- One sheet of the stator stack in an outer-rotor motor with 36 wound teeth and 42 poles. The stack is 9.8 mm high.
- All sizes from the motor's axis. Inside: a 52.0 mm barrel with a half-round groove, 3 mm across, centred at radius 26.7. The groove must fix the stack's angle.
- Outside: magnets turn at radius 36.38.
- Each tooth carries a coil of 0.5 mm wire, wound in place. It is 2.7 mm wide inside and lies between radius 27.55 and 34.95. Insulation between coil and iron must stand 500 V.
- The field alternates at up to 622 Hz; peak torque is 2.9 N m.
- 28,000 sheets a year.

At 622 Hz solid iron would overheat, so this is 0.35 mm M270-35A. With 28,000 a year a progressive die pays, and every feature can be a plain punched outline.

The teeth are 2.2 mm wide, which leaves 0.25 mm a side inside the coil for 0.2 mm of epoxy. Neighbouring teeth carry nearly opposite flux, so the yoke needs about half a tooth's width, 1.1 mm; it has 1.24 mm behind the slots. At the rim each tooth spreads to a 4.8 mm shoe, which gathers flux and keeps the coil from moving outward. About 1.5 mm stays open between shoes, enough to lay 0.5 mm wire through.

The outside is 72 mm, for a 0.38 mm air gap. The 52.1 mm bore slides over the barrel, and a half-round key, 2.9 mm across, stands 0.75 mm into its groove. Slot corners have 0.2 mm radii, which the coating covers better than sharp ones.

The model, in CadQuery:

```python
"""Stator lamination."""

import math

import cadquery as cq

SLOTS = 36
SHEET_T = 0.35
STATOR_D, BARREL_D, YOKE_D, STATOR_PLAY = 72, 52, 54.6, 0.1
TOOTH_W, SHOE_W, SHOE_R, SLOT_FILLET = 2.2, 4.8, 35.1, 0.2
KEY_D, KEY_R, KEY_PLAY = 3, 26.7, 0.1  # half-round key in the stack's bore


def lamination():
    slot = slot_cutter().val()
    return (
        cq.Workplane("XY")
        .circle(STATOR_D / 2)
        .extrude(SHEET_T)
        .polarArray(0, 180 / SLOTS, 360, SLOTS)
        .eachpoint(lambda loc: slot.moved(loc), combine="cut")
        .cut(stator_bore())
    )


def slot_corners():
    """Corners of the slot on the +x side, anticlockwise from its floor; it runs on past the rim."""
    side = [(YOKE_D / 2, TOOTH_W / 2), (SHOE_R, TOOTH_W / 2), (SHOE_R + SLOT_FILLET, SHOE_W / 2), (STATOR_D / 2 + 0.5, SHOE_W / 2)]
    a = math.radians(-180 / SLOTS)
    lower = [(x * math.cos(a) - y * math.sin(a), x * math.sin(a) + y * math.cos(a)) for x, y in side]
    return lower + [(x, -y) for x, y in lower[::-1]]


def slot_cutter():
    return (
        cq.Workplane("XY")
        .polyline(slot_corners())
        .close()
        .extrude(SHEET_T)
        .edges("|Z")
        .fillet(SLOT_FILLET)
    )


def stator_bore():
    key = cq.Workplane("XY").center(KEY_R, 0).circle((KEY_D - KEY_PLAY) / 2).extrude(SHEET_T)
    return cq.Workplane("XY").circle((BARREL_D + STATOR_PLAY) / 2).extrude(SHEET_T).cut(key)


result = lamination()
```
